Two upright guide rods, 8 mm in diameter and of hardened steel, keep a wheel carriage square to the robot above it. This part ties their lower ends to the carriage. The carriage has two parallel beams of 20 mm slotted profile, slot 6, centred 32 mm to either side of a middle line. Measured from that line, the rods stand at −55 and +9 mm, and they pass beside the beams. The wheels' permitted pull puts 23 N·m of bending into the pair. The rods are dropped in from above after the carriage is hung, and they must come out again. Two parts are needed a year.

One straight bar under both beams reaches all four points, so I saw it from 20 × 15 mm flat bar, 107 mm long. Two 5.5 mm holes at ±32 mm take M5 screws up into the beams' slots.

The rods stand in reamed 8 mm holes through the full 15 mm. Each takes half the bending, 11.5 N·m, and the peak pressure in the hole is 6 × 11,500/(8 × 15²) = 38 MPa. 6061-T6 bears that easily, so steel would only add weight.

The rods have to go in last and come out again, so each is held by an M4 set screw from the side, not by glue or a press fit. Both set screws enter from the same face and can be reached together. For two pieces, sawing, drilling, reaming and tapping are enough.

The part in build123d (millimetres):

```python
"""Rod foot."""

from build123d import *

BAR = 20
CLEAR = {2.5: 2.9, 3: 3.4, 4: 4.5, 5: 5.5, 6: 6.6}
GAUGE = 64
GUIDE_D = 8
GUIDE_XS = tuple(s * GAUGE / 2 - 23 for s in (-1, 1))
GUIDE_LEG_W = 20
GUIDE_BLOCK_X = (GUIDE_XS[0] - GUIDE_LEG_W / 2, (GAUGE + BAR) / 2)
ROD_FOOT = (20, 15)  # flat bar
Y = Vector(0, 1, 0)
ON = (Align.CENTER, Align.CENTER, Align.MIN)

with BuildPart() as foot:
    with BuildSketch(Plane.YZ.offset(GUIDE_BLOCK_X[0])):
        Rectangle(*ROD_FOOT)
    extrude(amount=GUIDE_BLOCK_X[1] - GUIDE_BLOCK_X[0])
    with GridLocations(GAUGE, 0, 2, 1):
        Hole(CLEAR[5] / 2)
    with Locations(*[(x, 0) for x in GUIDE_XS]):
        Hole(GUIDE_D / 2)
    with Locations(*[Plane((x, 0, 0), z_dir=-Y) for x in GUIDE_XS]):
        Cylinder(2, ROD_FOOT[0], align=ON, mode=Mode.SUBTRACT)

result = foot.part
```
